- Needed: the weather cover for two rope pulleys on top of a charging station's mast. 4,000 a year.
- Datum: centre of the mast's end face; X sideways, Y back, Z up.
- It fits round a 3 mm floor plate that lies on the datum, 217.4 × 101.4 mm. The plate's long sides are arcs through (±112, 21) and (0, 54), moved 3.3 mm inward. Its corners are rounded to 8.7 mm.
- Four posts on the plate, at X ±69, Y ±28, end at Z 43. Screws of 3.5 mm come up through them, 13 mm long, with their heads at Z 40.
- Pulleys 43 mm across turn at X ±81, Z 25.5. Their 4 mm ropes can go slack and must not jump off.
- The pulleys' pins, 18 mm long and centred on Y 0, lie along Y in cheeks about 3.5 mm thick, whose outer faces are at Y ±9.1 there. They must not creep out.
- The ropes' pull doesn't reach this cover. It sees rain, sun, knocks and -30 to 50 °C.
- Room: up to Z 260, and 400 mm wide.

Rain, knocks and frost decide the material: UV-stabilised polycarbonate, injection moulded with 3 mm walls and 1° of draft.

The roof is part of a sphere of 240 mm radius, so water runs off on all sides. It is 70 mm high in the middle. Above the pulleys, where it has already fallen, its inside still clears the rims by almost 4 mm. A grid of ribs 6 mm deep stiffens it.

Two jobs inside need no extra parts. A rib over each pulley ends 1.5 mm above the rim, and a 4 mm rope can't pass that gap. Two more ribs per pulley reach down beside the cheeks and end about 0.7 mm from the pin's ends. A pin that creeps this far still sits in both cheeks.

Four bosses come down from the roof onto the posts at Z 43. Their cored holes take the thread-forming screws over about 10 mm, and no screw pierces the roof.

The model, in FreeCAD:

```python
"""Mast cap."""

import FreeCAD as App
import Part
from FreeCAD import Vector
import math

SIDES = (1, -1)
WALL = 3
DRAFT = 1
RIB = 1.8
RIB_DRAFT = 0.6
PILOT = {2.9: 2.3, 3.5: 2.8, 4.2: 3.3}  # thread-forming screws
WEIGHT_X = 43
PULLEY_R = 19
PULLEY_RIM = 21.5
PULLEY_W = 10
PIN_D = 6
TOP_CHEEK = PULLEY_W / 2 + 4.3
TOP_PULLEY_X = WEIGHT_X + 2 * PULLEY_R
TOP_PULLEY_H = 25.5
TOP_HALF_W, TOP_HALF_D, TOP_END, TOP_H, TOP_DOME, TOP_CORNER, TOP_EDGE = 112, 54, 21, 70, 240, 12, 5
TOP_POST = 43
TOP_SCREWS = [(a * 69, b * 28) for a in SIDES for b in SIDES]
ROPE_GAP = 1.5


def lean(length, angle=DRAFT):
    return length * math.tan(math.radians(angle))


def grid_lines(xs, ys):
    return [((x, min(ys)), (x, max(ys))) for x in xs] + [((min(xs), y), (max(xs), y)) for y in ys]


def bosses(places, root, tip, d, draft=RIB_DRAFT):
    """Drafted bosses or cored holes, d across at the tip."""
    radii = (d / 2 + lean(abs(tip - root), draft), d / 2)[::1 if tip > root else -1]
    return [Part.makeCone(*radii, abs(tip - root), Vector(x, y, min(root, tip))) for x, y in places]


def pilots(places, mouth, floor, screw):
    """Cored holes for thread-forming screws."""
    return bosses(places, mouth, floor, PILOT[screw] - 2 * lean(abs(floor - mouth), 0.5), 0.5)


def ribs(lines, root, tip, t):
    """Drafted ribs, t thick at the root, each from one (x, y) to another."""
    solids = []
    for start, end in lines:
        start, end = Vector(*start, 0), Vector(*end, 0)
        along = (end - start).normalize()
        across = Vector(0, 0, 1).cross(along)
        sections = []
        for z, inset in ((root, 0), (tip, lean(abs(tip - root), RIB_DRAFT))):
            a = start + along * inset + Vector(0, 0, z)
            b = end - along * inset + Vector(0, 0, z)
            side = across * (t / 2 - inset)
            sections.append(Part.makePolygon([a - side, b - side, b + side, a + side, a - side]))
        solids.append(Part.makeLoft(sections, True, True))
    return solids


def top_outline(inset, z):
    """Two shallow arcs and two straight ends, with rounded corners."""
    rise = TOP_HALF_D - TOP_END
    radius = (TOP_HALF_W ** 2 + rise ** 2) / (2 * rise)
    low = TOP_HALF_D - radius  # centre of the arc on the +y side
    x = TOP_HALF_W - TOP_CORNER
    reach = math.sqrt((radius - TOP_CORNER) ** 2 - x ** 2)
    y = low + reach
    a = math.degrees(math.atan2(reach, x))
    w, r, big = TOP_HALF_W - inset, TOP_CORNER - inset, radius - inset

    def arc(radius, cx, cy, first, last):
        return Part.makeCircle(radius, Vector(cx, cy, z), Vector(0, 0, 1), first, last)

    return Part.Wire([
        Part.makeLine(Vector(w, -y, z), Vector(w, y, z)),
        arc(r, x, y, 0, a),
        arc(big, 0, low, a, 180 - a),
        arc(r, -x, y, 180 - a, 180),
        Part.makeLine(Vector(-w, y, z), Vector(-w, -y, z)),
        arc(r, -x, -y, 180, 180 + a),
        arc(big, 0, -low, 180 + a, 360 - a),
        arc(r, x, -y, 360 - a, 360),
    ])


def ball(radius, z):
    """A sphere with its seam at the bottom, clear of the roof."""
    return Part.makeSphere(radius).rotated(Vector(0, 0, 0), Vector(0, 1, 0), 90).translated(Vector(0, 0, z))


def domed(inset, height, radius, edge):
    """A drafted prism under a spherical roof."""
    top = height + 1
    prism = Part.makeLoft([top_outline(inset, 0), top_outline(inset + lean(top), top)], True, True)
    dome = prism.common(ball(radius, height - radius))
    edges = [e for f in dome.Faces if isinstance(f.Surface, Part.Sphere) for e in f.Edges]
    return dome.makeFillet(edge, edges)


def roof_ribs(lines, height, radius, deep):
    """Ribs that follow the underside of a spherical roof."""
    grid = ribs(lines, height, height - 35, RIB + 0.3)
    grid = grid[0].fuse(grid[1:])
    grid = grid.common(ball(radius - WALL / 2, height - radius))
    return grid.cut(ball(radius - WALL - deep, height - radius))


# ribs that keep a slack rope on its pulley, and the pulley's pin in its cheeks
keepers = ribs([((s * TOP_PULLEY_X, -TOP_CHEEK), (s * TOP_PULLEY_X, TOP_CHEEK)) for s in SIDES],
               TOP_H, TOP_PULLEY_H + PULLEY_RIM + ROPE_GAP, RIB + 0.3)
keepers += ribs([((s * TOP_PULLEY_X, k * (TOP_CHEEK - 0.1)), (s * TOP_PULLEY_X, k * 2 * TOP_CHEEK)) for s in SIDES for k in SIDES],
                TOP_H, TOP_PULLEY_H - PIN_D / 2, RIB + 0.7)
keepers = keepers[0].fuse(keepers[1:])
keepers = keepers.common(ball(TOP_DOME - WALL / 2, TOP_H - TOP_DOME))

cap = domed(0, TOP_H, TOP_DOME, TOP_EDGE)
cap = cap.cut(domed(WALL, TOP_H - WALL, TOP_DOME - WALL, TOP_EDGE - WALL))
x, y = TOP_SCREWS[0]
roof = TOP_H - TOP_DOME + math.sqrt((TOP_DOME - WALL / 2) ** 2 - x * x - y * y)
cap = cap.fuse(roof_ribs(grid_lines((-x, -x / 3, x / 3, x), (-y, y)), TOP_H, TOP_DOME, 6))
cap = cap.fuse(keepers)
cap = cap.fuse(bosses(TOP_SCREWS, roof, TOP_POST, 7)).removeSplitter()
cap = cap.cut(pilots(TOP_SCREWS, TOP_POST, roof - 2, 3.5))

result = cap.removeSplitter()
Part.show(result)
```
